- Job: middle gear of the two-stage drive that turns a floor robot's main brush.
- Datum: the face that carries the motor; heights along the shafts.
- Axle: fixed 2 mm steel pin, 12 mm long, 24 mm from the motor's axis; the gear runs between faces of the case and its cover at 2.6 and 11.6 mm.
- Driven by an acetal pinion of 14 teeth, module 0.6, reaching from 7.5 to 11.4 mm; reduction 4.71:1.
- Drives an acetal gear of 21 teeth, module 0.8, from 2.8 to 7.1 mm, 13.6 mm from the pin; reduction 1.62:1.
- Teeth are 20 degrees, pinions shifted +0.3, wheels -0.3.
- The case leaves a round space 41 mm wide.
- The brush needs 0.06 N m at 1,300 rpm, and 0.25 N m when hair or a rug stops it.
- 300,000 a year, greased, in a closed case.

A stopped brush sets the load: 0.25 N m on the 8.4 mm pitch radius of the driven gear is 30 N on this gear's small teeth. There are 13 of them in module 0.8. On 4.3 mm of face, with a form factor of 0.3, they see about 29 MPa, which nylon takes for a stall. Nylon also pairs well with the acetal mates.

The large wheel has 66 teeth and is 40.4 mm across, so it just turns inside the case. It lies at the outer end, from 7.6 to 11.4 mm, and passes 0.5 mm above the driven gear.

So wide a wheel would warp if it were solid. Its outer face is cored 1.8 mm deep, leaving a 2 mm web and a rim of 1.7 mm under the teeth. The gate lies in this recess.

Both gears are one moulding with a 2.15 mm bore that runs on the pin.

CAD program (build123d, mm):

```python
"""Roller cluster gear."""

from math import acos, cos, pi, radians, sin, tan
from build123d import *

ADD, CUT, KEEP = Mode.ADD, Mode.SUBTRACT, Mode.INTERSECT
SIDES = (1, -1)  # left, right
DRAFT = 1.0
INNER_PLANE, OUTER_PLANE = (2.8, 7.2), (7.6, 11.4)
GEAR_PIN = (2, 12)
GEAR_SHIFT = 0.3
BACKLASH = 0.16
WEB_DEPTH = 1.8
ROLLER_STAGES = ((0.6, 14, 66), (0.8, 13, 21))


def discs(d, *centres):
    with BuildSketch() as sketch:
        with Locations(*(centres or [(0, 0)])):
            Circle(d / 2)
    return sketch.sketch


def figure(*shapes, less=(), within=()):
    with BuildSketch() as sketch:
        for group, mode in ((shapes, ADD), (within, KEEP), (less, CUT)):
            for shape in group:
                add(shape, mode=mode)
    return sketch.sketch


def teeth(module, count, pinion):
    """Involute teeth of 20 degrees. A pinion has a tooth toward +x, a wheel a gap toward -x."""
    shift, pressure = GEAR_SHIFT if pinion else -GEAR_SHIFT, radians(20)
    pitch = module * count / 2
    base, tip, root = pitch * cos(pressure), pitch + module * (1 + shift), pitch - module * (1.25 - shift)
    foot = max(base, root)

    def on(k, r, flank):
        roll = acos(base / max(r, base))
        half = (pi / 2 + 2 * shift * tan(pressure) - BACKLASH / 2) / count + tan(pressure) - pressure - tan(roll) + roll
        turn = 2 * pi * k / count + (0 if pinion else pi + pi / count) + flank * half
        return r * cos(turn), r * sin(turn)

    edges = []
    for k in range(count):
        for flank in SIDES:
            edges.append(Edge.make_three_point_arc(*(on(k, r, flank) for r in (foot, (foot + tip) / 2, tip))))
            if foot > root:
                edges.append(Edge.make_line(on(k, root, flank), on(k, foot, flank)))
        edges += [Edge.make_line(on(k, tip, -1), on(k, tip, 1)), Edge.make_line(on(k, root, 1), on(k + 1, root, -1))]
    return figure(Face(Wire(edges)))


def rise(sketch, z0, z1, taper=DRAFT, mode=ADD, on=Plane.XY):
    """Extrudes the sketch from z0 to z1 on that plane; it narrows toward z1 by the draft."""
    foot = Plane(on.offset(z0).origin, z_dir=on.z_dir * (1 if z1 > z0 else -1))
    solids = [Solid.extrude(face.moved(on.offset(z0).location), on.z_dir * (z1 - z0)) for face in sketch.faces()]
    if taper:
        solids = [solid.draft([face for face in solid.faces() if abs(face.normal_at().dot(on.z_dir)) < 0.5], foot, taper) for solid in solids]
    add(solids, mode=mode)


def cut(sketch, z0, z1, taper=0, on=Plane.XY):
    rise(sketch, z0, z1, taper, CUT, on)


def gear(stage, plane, pinion=False):
    module, small, large = stage
    rise(teeth(module, small if pinion else large, pinion), *plane, 0)


def web(stage, hub_d, z0, z1):
    """Cores a wheel out between its hub and its rim."""
    module, _, count = stage
    cut(figure(discs(module * (count - 3.1) - 3.4), less=[discs(hub_d)]), z0, z1)


def cluster(first, second, wheel_inside):
    """The wheel of one stage with the pinion of the next, loose on a greased steel pin."""
    (a0, a1), (b0, b1) = INNER_PLANE, OUTER_PLANE
    with BuildPart() as wheel:
        if wheel_inside:
            gear(first, (a0, a1))
            web(first, 5.5, a0, a0 + WEB_DEPTH)
            gear(second, (a1, b1), True)
        else:
            gear(first, (b0, b1))
            web(first, 5.5, b1, b1 - WEB_DEPTH)
            gear(second, (a0, b0), True)
        cut(discs(GEAR_PIN[0] + 0.15), a0, b1)
    return wheel.part


result = cluster(*ROLLER_STAGES, False)
```
